Armour is wanted for the upper arms of a toy robot, one piece a side, to hang from the shoulder over the shoulder's own screw heads, which reach up to 10.8 mm fore and aft of the armour's middle, and to reach at least 50 mm below its own fixing. It is held by one M4 screw on a bracket base that is flat for 5.7 mm fore and aft of the screw and then curves away, and 4.7 mm up and down. A child raises it by its tip with up to 2.5 N; edges must be safe to hold, and 60,000 are needed each year.

The guard is a shallow trough, hollow towards the arm. Its middle is flat for 11 mm, matching the bracket's seat, and on each side a wing curves in at 14 mm radius. That makes it about 30 mm across, at least 4 mm beyond the shoulder's screw heads at each edge.

It runs from 6 mm above the screw to 55.5 mm below. The wings keep their full width down to 14 mm below the screw, then taper to a round tip.

A lift of 2.5 N at 50 mm puts 125 N mm on the section at the screw. Hole and two slots leave 31 − 3 × 4.2 = 18.4 mm there. Even as flat sheet that gives 125 / (18.4 × 0.75² / 6) = 72 MPa, against 210 MPa for steel DC01, and the trough shape is stiffer.

It is pierced and blanked flat, then the wings are curved. Upper corners are rounded to 2 mm, and the piece is tumbled and nickel plated.

The part in FreeCAD (millimetres):

```python
"""Guard. A trough along x, hollow toward +z, whose wings run out toward its round tip."""

import FreeCAD as App
import Part
from FreeCAD import Vector
from math import cos, degrees, radians, sin

PITCH = 10
HOLE = 4.2
T = 0.75  # every sheet piece, gauge
GUARD_W, GUARD_FLAT, GUARD_R, GUARD_LIP, GUARD_CORNER_R = 31, 11, 14, 1, 2
GUARD_TOP, GUARD_STRAIGHT, GUARD_TIP = 6, 14, 50  # from its screw
GUARD_HOLES = [(0, 0), (12, 9.5), (12, -9.5), (24, 0), (31, 5), (31, -5), (40, 0), (GUARD_TIP, 0)]
GUARD_SLOT_Y, GUARD_SLOT = 9.5, 6.5
LEFT, RIGHT = -1, 1
Y_AXIS, Z_AXIS = Vector(0, 1, 0), Vector(0, 0, 1)


def k_factor(radius):
    return 0.38 if radius <= T else 0.43 if radius <= 3 * T else 0.5


def allowance(angle, radius):
    """The length of flat strip that goes into a bend."""
    return radians(angle) * (radius + k_factor(radius) * T)


def along(s, bends):
    """The place on a bent strip's underside, s along its blank. Negative s: the mirrored half."""
    if s < 0:
        half_turn = App.Placement(Vector(0, 0, 0), App.Rotation(Z_AXIS, 180))
        return half_turn * along(-s, bends) * half_turn
    place, done = App.Placement(), 0
    for start, angle, radius in bends:
        if s > start:
            used = min(s - start, allowance(angle, radius))
            turn = angle * used / allowance(angle, radius)
            place = place * App.Placement(
                Vector(start - done, 0, 0), App.Rotation(Y_AXIS, -turn), Vector(0, 0, radius + T)
            )
            done = start + used
    return place * App.Placement(Vector(s - done, 0, 0), App.Rotation())


def side_view(first, last, bends, x):
    """The section of a bent sheet between two places along its blank."""
    zones = [(start, start + allowance(angle, radius)) for start, angle, radius in bends]
    zones += [(-b, -a) for a, b in zones if first < 0]
    marks = sorted({first, last, *(s for zone in zones for s in zone)})

    def point(s, height):
        p = along(s, bends).multVec(Vector(0, 0, height))
        return Vector(x, p.x, p.z)

    def face_line(height):
        edges = []
        for a, b in zip(marks, marks[1:]):
            if (a, b) in zones:
                arc = Part.Arc(point(a, height), point((a + b) / 2, height), point(b, height))
                edges.append(arc.toShape())
            else:
                edges.append(Part.makeLine(point(a, height), point(b, height)))
        return edges

    start, end = [Part.makeLine(point(s, 0), point(s, T)) for s in (first, last)]
    return Part.Face(Part.Wire([*face_line(0), end, *reversed(face_line(T)), start]))


GUARD_WING = (GUARD_W - GUARD_FLAT) / 2
GUARD_BEND = (GUARD_FLAT / 2, degrees((GUARD_WING - GUARD_LIP) / (GUARD_R + T / 2)), GUARD_R)


def on_guard(x, y):
    """The place on the guard's outer face for a point of its blank."""
    return (
        App.Placement(Vector(x, 0, 0), App.Rotation(Z_AXIS, 90))
        * along(y, [GUARD_BEND])
        * App.Placement(Vector(0, 0, 0), App.Rotation(Z_AXIS, -90))
    )


section = side_view(-GUARD_W / 2, GUARD_W / 2, [GUARD_BEND], -GUARD_TOP)
# On the curved wing the blank's straight taper is a helix: a wedge that twists about the wing's axis cuts it.
run = GUARD_TIP - GUARD_STRAIGHT + PITCH
twist = degrees(GUARD_WING / (GUARD_R + T / 2)) * run / (run - PITCH)
cutters = []
for side in (LEFT, RIGHT):
    centre = Vector(GUARD_TIP - run, side * GUARD_FLAT / 2, GUARD_R + T)
    rays = [Vector(0, side * sin(radians(a)), -cos(radians(a))) for a in (twist + 0.5, twist + 80)]
    corners = [centre + rays[0], *(centre + r * (3 * GUARD_R) for r in rays), centre + rays[1]]
    wedge = Part.makePolygon(corners + corners[:1])
    axis = Part.Wire(Part.makeLine(centre, centre + Vector(run, 0, 0)))
    helix = Part.makeHelix(360 / twist * run, run, 1, 0, side == RIGHT)
    helix.Placement = App.Placement(centre, App.Rotation(Y_AXIS, 90))
    sweep = Part.BRepOffsetAPI.MakePipeShell(axis)
    sweep.setAuxiliarySpine(helix, True, 0)
    sweep.add(wedge)
    sweep.build()
    sweep.makeSolid()
    cutters.append(sweep.shape())

guard = section.extrude(Vector(GUARD_TOP + GUARD_TIP, 0, 0))
for cutter in cutters:
    guard = guard.cut(cutter)
tip = Part.makeCylinder(GUARD_FLAT / 2, T, Vector(GUARD_TIP, 0, 0), Z_AXIS).common(
    Part.makeBox(GUARD_FLAT, GUARD_FLAT, T, Vector(GUARD_TIP, -GUARD_FLAT / 2, 0))
)
guard = guard.fuse(tip).removeSplitter()

r, c = HOLE / 2, (GUARD_SLOT - HOLE) / 2
slot_edges = [
    Part.LineSegment(Vector(-c, -r, -2 * T), Vector(c, -r, -2 * T)),
    Part.Arc(Vector(c, -r, -2 * T), Vector(c + r, 0, -2 * T), Vector(c, r, -2 * T)),
    Part.LineSegment(Vector(c, r, -2 * T), Vector(-c, r, -2 * T)),
    Part.Arc(Vector(-c, r, -2 * T), Vector(-c - r, 0, -2 * T), Vector(-c, -r, -2 * T)),
]
slot = Part.Face(Part.Wire([e.toShape() for e in slot_edges])).extrude(Vector(0, 0, 4 * T))
for side in (LEFT, RIGHT):
    corner = Part.makeBox(
        2 * GUARD_CORNER_R,
        2 * GUARD_CORNER_R,
        4 * T,
        Vector(-2 * GUARD_CORNER_R, (side - 1) * GUARD_CORNER_R, -2 * T),
    ).cut(Part.makeCylinder(GUARD_CORNER_R + 0.05, 4 * T, Vector(0, 0, -2 * T)))
    place = on_guard(GUARD_CORNER_R - GUARD_TOP, side * (GUARD_W / 2 - GUARD_CORNER_R))
    guard = guard.cut(corner.transformed(place.toMatrix()))
    guard = guard.cut(slot.transformed(on_guard(0, side * GUARD_SLOT_Y).toMatrix()))
hole = Part.makeCylinder(HOLE / 2, 4 * T, Vector(0, 0, -2 * T))
for x, y in GUARD_HOLES:
    guard = guard.cut(hole.transformed(on_guard(x, y).toMatrix()))

result = guard.removeSplitter()
Part.show(result)
```
